Design the link between a pepper mill's crank shaft and its turning knob, 56 mm apart. At the shaft it fits a 4.53 mm steel square, 3.8 mm long, between a 6.5 mm shoulder and an M4 nut with an 11 mm face; at the knob it holds a knurled pin of 4.56 mm diameter with a 7.5 mm head on the inner side. From the shoulder, the nearest frame part lies 8 mm inward and must be missed by 5 mm. Users may push 50 N on the knob in any direction, the part is in full view, and the yearly quantity is 10,000.

A sideways push on the knob is worse than turning, because it bends the arm across its thin direction. I make the web 9 mm wide and 3.4 mm thick. At the edge of the shaft's eye, 50 N acts on a lever of about 50 mm, and the rounded section sees about 150 MPa. Die-cast zinc alloy takes that, and casting gives the shape in one shot, parted in the middle plane with 3 degrees of draft.

Both ends swell into eyes 12.5 mm across and 4 mm thick, slightly longer than the shaft's square, so that the nut bears on the arm. One eye is broached 4.5 mm square for a drive fit. At 2.8 N m its flats see about 3 × 2800 / (3.8 × 4.5²) = 110 MPa. The other is reamed 4.5 mm for the pin's knurl. The web has a slight bow of 2.5 mm.

The part in FreeCAD (millimetres):

```python
"""Crank arm. The origin is on the shaft's axis in the arm's middle plane; z points outward, and the shaft's shoulder is at z = -2."""

import math

import FreeCAD as App
import Part
from FreeCAD import Vector

ARM_T = 4
ARM_W = 9
ARM_WEB = 3.4
EYE_D = 12.5
ARM_BOW = 2.5
ARM_SQUARE = 4.5
CRANK_R = 56
PIN_D = 4.5

DRAFT = math.tan(math.radians(3))
Z = Vector(0, 0, 1)


def round_rims(shape, z, radius):
    """Fillet the circular edges at heights z and -z."""
    rims = [
        e
        for e in shape.Edges
        if isinstance(e.Curve, Part.Circle) and abs(abs(e.CenterOfMass.z) - z) < 1e-6
    ]
    return shape.makeFillet(radius, rims)


def arm_casting():
    # the web is its drafted section swept about the bow's centre; its ends lie inside the eyes
    bow_r = ((CRANK_R / 2) ** 2 + ARM_BOW**2) / (2 * ARM_BOW)
    centre = Vector(CRANK_R / 2, bow_r - ARM_BOW, 0)
    half_angle = math.degrees(math.asin(CRANK_R / 2 / bow_r))
    h = ARM_WEB / 2
    w = ARM_W / 2
    w_top = w - h * DRAFT
    section = [(w, 0), (w_top, h), (-w_top, h), (-w, 0), (-w_top, -h), (w_top, -h), (w, 0)]
    profile = Part.Face(
        Part.makePolygon([Vector(CRANK_R / 2, y - ARM_BOW, z) for y, z in section])
    )
    web = profile.rotated(centre, Z, -half_angle).revolve(centre, Z, 2 * half_angle)
    web = round_rims(web, h, 0.7)

    eyes = []
    for x in (0, CRANK_R):
        for direction in (Z, -Z):
            eye = Part.makeCone(
                EYE_D / 2, EYE_D / 2 - ARM_T / 2 * DRAFT, ARM_T / 2, Vector(x, 0, 0), direction
            )
            eyes.append(round_rims(eye, ARM_T / 2, 0.3))
    return web.multiFuse(eyes).removeSplitter()


square = Part.makeBox(
    ARM_SQUARE, ARM_SQUARE, 2 * ARM_T, Vector(-ARM_SQUARE / 2, -ARM_SQUARE / 2, -ARM_T)
)
pin = Part.makeCylinder(PIN_D / 2, 2 * ARM_T, Vector(CRANK_R, 0, -ARM_T))

result = arm_casting().cut([square, pin])
Part.show(result)
```
